To stop unbalanced work from running ahead of the operator, a dividing head brakes its steel spindle lightly all the time, with about 2 N m from one rubbing piece. That piece slides in an 18 mm bore square to the spindle's axis and bears on a ground 1:4 cone, 78.7 mm in diameter where the bore's centreline meets it; a spring 17 mm across pushes on it with 400 N from 60 mm off the axis. The spindle turns by hand at less than 30 rpm, oil reaches the cone, the spring can be reset to follow 3 mm of wear, and the yearly need is 1,000.

At 400 N and a friction of 0.12 on oiled steel, a pad at 39.4 mm radius gives 1.9 N m, which is what's wanted. Bronze CuSn12 wears in place of the ground spindle, and over an 18 mm circle the pressure is only 1.6 MPa.

I turn the pad to 17.96 mm, so it slides freely. It's 20.6 mm long on its centreline, more than its diameter, so it doesn't cock in the bore. The working end is milled to a hollow of 39.4 mm radius, tilted by 7.1° to lie along the cone. A true cone would cost more to cut; the plain cylinder differs from it by less than 0.02 mm at the edges, which soon beds in. The hollow also keeps the pad from turning. The spring's end is flat, with a 0.5 mm chamfer.

CAD program (FreeCAD, mm):

```python
"""Drag pad. Along z, measured from the spindle's axis; its hollow lies on the cone."""

import math

import FreeCAD as App
import Part
from FreeCAD import Vector

RUN = 0.04  # running clearance on a diameter
BEARING_FIT = 0.01
GAP = 2
CONE_D = 82
CONE_TAPER = 0.25
JOURNAL_D = 70
DRAG_Y = 15
DRAG_D = 18
DRAG_X = 60


def bore_r(y):
    return (CONE_D - CONE_TAPER * (y - GAP)) / 2


def cone_r(y):
    return bore_r(y) - BEARING_FIT / 2


JOURNAL_R = (JOURNAL_D - BEARING_FIT) / 2
PAD_SLOPE = math.degrees(math.atan(CONE_TAPER / 2))

pad = Part.makeCylinder((DRAG_D - RUN) / 2, DRAG_X - JOURNAL_R, Vector(0, 0, JOURNAL_R))
top_edges = [e for e in pad.Edges if abs(e.CenterOfMass.z - DRAG_X) < 0.001]
pad = pad.makeChamfer(0.5, top_edges)

hollow = Part.makeCylinder(cone_r(DRAG_Y), 2 * DRAG_D, Vector(0, DRAG_D, 0), Vector(0, -1, 0))
hollow.rotate(Vector(0, 0, cone_r(DRAG_Y)), Vector(1, 0, 0), -PAD_SLOPE)
pad = pad.cut(hollow)

result = pad
Part.show(result)
```
